An idler gear in a brush gearbox needs something to turn on. The gearbox belongs to a cleaning robot, 4,000 a year, one each.

Measure from the lid's inner face, inward positive. The idler lies from 0.5 to 7.5 and has a bore of 8. Pressed into it is a bronze bush, 5 mm bore and 5 long, from 1.5 to 6.5. At 8.5 a large gear begins that sweeps right across the idler's axis, so nothing can reach the case's far wall. On its outside the lid has a boss that ends at -7, with a 5 mm seat through it.

The idler meshes on two opposite sides. Each mesh pushes with up to 37.5 N, both the same way. It runs at 1,300 rpm and must not slide off while the lid is being fitted. The outside of the lid gets damp.

Since the large gear shuts off the far wall, the pin has to stand out from the lid alone. The two meshes add up to 75 N, and the bush's middle is 4 mm from the lid: 300 N mm on a 5 mm pin, or 24 MPa. Stainless 304 takes that easily and stands the damp outside.

A head keeps the idler on. It is 7.5 across, so it sinks into the gear's 8 mm bore beside the bush. At 1.3 thick it lies from 6.6 to 7.9, which leaves 0.1 of play at the bush and 0.6 to the large gear.

At the other end the pin comes through the boss and has a groove, 4 across and 0.8 wide, for a DIN 6799 clip. Between head and clip it can't work its way out of the plastic seat. The tip is chamfered to enter that seat. Every feature is round, so the pin is turned complete from bar and parted off behind its head.

The part in CadQuery (millimetres):

```python
"""Idler pin. z = 0 is the head's face toward the bush, 6.6 inward of the lid's inner face; z points outward, through the lid."""

import cadquery as cq

LAYER_B = 11.5
CASE_H = 19
PIN_D = 5

IDLER_BOSS, IDLER_HEAD, IDLER_PIN_Z = 7, 1.3, LAYER_B + 0.9
IDLER_GROOVE = (CASE_H + IDLER_BOSS - IDLER_PIN_Z, CASE_H + IDLER_BOSS - IDLER_PIN_Z + 0.8)
IDLER_PIN_L = IDLER_GROOVE[1] + 1.3
IDLER_PIN_PROFILE = [(3.75, -IDLER_HEAD), (3.75, 0), (PIN_D / 2, 0), (PIN_D / 2, IDLER_PIN_L - 0.5), (PIN_D / 2 - 0.3, IDLER_PIN_L)]

pin = (
    cq.Workplane("XZ")
    .polyline([(0, -IDLER_HEAD), *IDLER_PIN_PROFILE, (0, IDLER_PIN_L)])
    .close()
    .revolve(360, (0, 0, 0), (0, 1, 0))
)
groove = (
    cq.Workplane("XY", origin=(0, 0, IDLER_GROOVE[0]))
    .circle(3)
    .circle(2)
    .extrude(IDLER_GROOVE[1] - IDLER_GROOVE[0])
)
pin = pin.cut(groove)  # for DIN 6799 4

result = pin
```
